Each finger of an underwater gripper hangs on two parallel links, and this pin joins a finger to a link. The finger is 50 mm wide with a slot of 25.8 mm in its middle and 14 mm holes through both cheeks. The link's end, 25 mm thick with a 14 mm bush, turns in that slot. When a wide object is held at the fingertips, the more heavily loaded of a finger's two pins carries 19.6 kN. Ropes and nets drift past, so nothing on it may catch them, and it must come out with hand tools. It works in silty sea water. Plan for 96 a year.

With 19.6 kN from the link in the middle and half in each cheek, the pin bends with about 124 N·m. At 13.96 mm diameter that is 465 MPa. Strain-hardened 316 stands the sea, but the bar chosen yields at 450 MPa, which is 15 MPa too little. The sum spreads the load evenly along the bush, which overstates the bending, but by an unknown amount that is no margin to rely on. Before any pins are made, the bar must be changed for harder cold-drawn 316, certified to yield at 550 MPa or more.

The pin is turned on a centre, ground and passivated. One end has a flat head, 18 mm across and 2.5 mm thick. Near the other a groove, 13.14 mm across and 1 mm wide, takes a spiral retaining ring, which has no lugs to catch a rope and can be peeled out with a small screwdriver. A split pin or a nut would stand out and snag.

The groove begins 50.4 mm from the head and the ring is 0.89 mm thick, so the pin floats with 0.5 mm of end play. A relief under the head lets the grinding wheel run out.

The part in CadQuery (millimetres):

```python
"""Finger pin."""

import cadquery as cq

END_PLAY = 0.4
PIN_PLAY = 0.04
JAW_PIN = 14
JAW_PIN_HEAD = (18, 2.5)
RING_GROOVE = (13.14, 1)
FINGER_W = 50


def half_section(*points):
    """The sketch of a turned piece, from (diameter, z) or (diameter, z, chamfer)."""
    plain, breaks, outline = [cq.Vector(p[0] / 2, p[1]) for p in points], [p[2] if len(p) > 2 else 0 for p in points], []
    for k, size in enumerate(breaks):
        neighbours = (plain[k - 1], plain[(k + 1) % len(plain)])
        outline += [plain[k] + (n - plain[k]).normalized() * size for n in neighbours] if size > 0 else [plain[k]]
    return cq.Workplane("XZ").polyline(outline).close()


def wheel_relief(d):
    """Lets the grinding wheel run out under a pin's head."""
    return cq.Workplane("XZ").moveTo(d / 2, -1.02).circle(1).revolve(360, (0, 0, 0), (0, 1, 0))


def jaw_pin_section(width):
    d, (head, thick), (root, slot), groove = JAW_PIN - PIN_PLAY, JAW_PIN_HEAD, RING_GROOVE, -width - END_PLAY
    return half_section((0, groove - 3), (d, groove - 3, 0.5), (d, groove - slot), (root, groove - slot), (root, groove), (d, groove),
                        (d, 0), (head, 0), (head, thick, 0.5), (0, thick))


width = FINGER_W

result = jaw_pin_section(width).revolve(360, (0, 0, 0), (0, 1, 0)).cut(wheel_relief(JAW_PIN))
```
